Near each end of its stroke an air cylinder brakes by letting trapped air escape through a small passage, and this part sets how fast, from shut to well open, with a screwdriver from outside. It sits in a stepped hole in an aluminium cap; depths from the cap's face are M8 × 1 thread to 10.5 mm, a 6 mm bore from 13.4 to 26 mm, then a 4 mm outlet, with the air entering the bore through a 2.5 mm side hole at 22.5 mm. A 3.5 × 1.5 mm O-ring must seal it outward at every setting, and a circlip whose inner face is 1.6 mm deep keeps it from being screwed out; air reaches 8 bar with oil mist, the outside is wet, and 1,600 are needed a year.

The air is throttled between a cone on the needle and the edge of the 4 mm outlet. The cone narrows from 4.6 to 2 mm over 4.5 mm, so one turn of the M8 × 1 thread changes its diameter at that edge by only 0.58 mm, which allows fine setting. Fully in, it closes the outlet.

Behind the cone a 4.6 mm neck leaves 0.7 mm all round in the bore, so air from the side hole can reach the cone. Then comes a 5.9 mm stem with the O-ring's groove. Its root is 3.6 mm, which squeezes the 1.5 mm cord to 1.2 mm, or by 20%. The groove lies where the ring stays in the smooth bore between side hole and thread, from fully shut to resting on the circlip.

The thread is only on the 5.5 mm long head, which has a slot 1.2 mm wide. All of it but the slot is turned from bar, in free-cutting stainless steel, as the head stands in the wet.

The part in CadQuery (millimetres):

```python
"""Cushion needle, tip down. z = 0 is its slotted end, which lies 1.6 mm (on the circlip) to 4.5 mm (shut) below the cap's face."""

import cadquery as cq

NEEDLE_HEAD = 5.5
NEEDLE_GROOVE = (3.6, -15.5, -13.5)
NEEDLE_SLOT = (1.2, 1.5)
NEEDLE_OUTLINE = [(4, 0), (4, 0.6 - NEEDLE_HEAD), (3.4, -NEEDLE_HEAD), (2.95, -NEEDLE_HEAD), (2.95, -17.5), (2.3, -17.5), (2.3, -20.5), (1, -25)]

root, low, high = NEEDLE_GROOVE
groove = cq.Workplane("XY", origin=(0, 0, low)).circle(10).circle(root / 2).extrude(high - low)

width, depth = NEEDLE_SLOT
slot = cq.Workplane("XY", origin=(0, 0, -depth)).box(10, width, depth, centered=(True, True, False))

needle = (
    cq.Workplane("XZ")
    .polyline([(0, NEEDLE_OUTLINE[0][1]), *NEEDLE_OUTLINE, (0, NEEDLE_OUTLINE[-1][1])])
    .close()
    .revolve(360, (0, 0, 0), (0, 1, 0))
    .cut(groove)
    .cut(slot)
)

result = needle
```
